A crawler's camera tilts between two cheeks of a fork. On one side the pivot must also bring in its wires. Measure outward from the camera's centre plane.

1. Camera shell: a wall from 18 to 25 mm. Its bore is 12 mm from 25 down to 21.2 mm, then 10 mm further in, with a cone between. An M2.5 threaded hole meets the bore at 22.6 mm, square to the axis.
2. Fork cheek: lip seal for a 12 mm shaft at 25.7 to 28.7 mm, bearing 12 x 21 x 5 at 29 to 34 mm. Beyond is a dry room, 8 mm deep.
3. The pivot goes in from outside, with its bearing already on, and turns with the camera through 270 degrees.
4. One 1.5 mm cable, two 0.8 mm leads and gas pass through.
5. Gritty water stands between shell and cheek and must not enter either.
6. Knocks of 100 N.
7. 200 a year.

Wires and gas decide the middle: a 5 mm bore right through, its outer mouth chamfered so it can't cut them. Round it the pivot is turned from 316 stainless and ground, because water stands in the gap it crosses.

The bearing comes on from the inner end, so diameters grow outward: a 9.95 mm nose, 11.97 mm in the shell, the seal track, a 12.006 mm bearing seat and a 14.6 mm flange behind the bearing. The track is ground to 11.88 mm and hard-chromed to 11.96 mm, which the bearing still passes.

The shell's seal is an O-ring of 1 mm cord on the thinner nose, so it passes the threaded hole without touching it. Its groove leaves 1.7 mm of wall over the bore. A set screw on a 2.5 mm long flat makes the pivot turn with the camera and keeps it from sliding out. On the way in, this flat passes through the fork's lip seal. A square outer end would stand 1.2 mm high in the lips' way, and could cut them and let water into the fork. A 0.3 mm chamfer would still leave 0.9 mm of that step for lips that sag onto the flat. So the flat ends in a 45-degree slope, from its floor at 23.7 mm up to the full diameter at 24.9 mm, just inside the shell's face. The set screw's point, 1.5 mm across, ends at 23.35 mm, clear of the slope. All the flat's edges, still sharp in the model, must be rounded to about 0.1 mm and polished before the pivot goes in.

CAD program (CadQuery, mm):

```python
"""Wire trunnion."""

import cadquery as cq

GROOVES = {1: (1.3, 0.78), 1.5: (2, 1.15), 2: (2.6, 1.55)}  # O-ring cord: groove width and depth
TRACK_UNDER = 0.12
FORK_X = 34
TILT_BEARING = (12, 21, 5)
TRUNNION_NOSE = 10
TRUNNION_FLAT = (21.2, 23.7)  # its floor; the slope beyond ends inside the shell
TRUNNION_SEAL = 18.5
SHELL = (50, 62)
CAMERA_BAY = (36, 50, 12)


def half_section(*points):
    """Half the section of a round piece, from (diameter, z)."""
    return cq.Workplane("XZ").polyline([(d / 2, z) for d, z in points]).close()


def flat(at, z0, z1):
    """A flat on the +x side of a shaft. From z1 it slopes out at 45 degrees, so that a seal's lips slide over its end"""
    return (
        cq.Workplane("XZ")
        .polyline([(at, z0), (at + 10, z0), (at + 10, z1 + 10), (at, z1)])
        .close()
        .extrude(10, both=True)
    )


def grooved(d, floor, z0, z1):
    """The corners of a groove in a half section."""
    return (d, z0), (floor, z0), (floor, z1), (d, z1)


def trunnion(*outer_end):
    """z runs outward from the camera's centre plane. The O-ring lies on a thinner nose, so it passes the set screw's hole untouched"""
    start, d, nose, (width, depth) = CAMERA_BAY[0] / 2, TILT_BEARING[0] + 0.006, TRUNNION_NOSE - 0.05, GROOVES[1]
    track, seat_start = TILT_BEARING[0] - TRACK_UNDER, FORK_X - TILT_BEARING[2]
    shoulder = TRUNNION_FLAT[0] + 0.1
    pin = half_section(
        (5, start + 0.5), (5 + 2 * 0.5, start),
        (nose - 2 * 0.2, start), (nose, start + 0.2),
        *grooved(nose, TRUNNION_NOSE - 2 * depth, TRUNNION_SEAL, TRUNNION_SEAL + width),
        (nose, shoulder), (11.97 - 2 * 0.3, shoulder), (11.97, shoulder + 0.3),
        (11.97, SHELL[0] / 2), (track, SHELL[0] / 2),
        (track, seat_start), (d, seat_start), (d, FORK_X),
        *outer_end,
    ).revolve(360, (0, 0), (0, 1))
    return pin.cut(flat(4.8, *TRUNNION_FLAT))  # its edges, sharp here, must be rounded to about 0.1 and polished, for the fork's lip seal


result = trunnion((14.6, FORK_X), (14.6, FORK_X + 1), (5 + 2 * 0.8, FORK_X + 1), (5, FORK_X + 1 - 0.8))
```
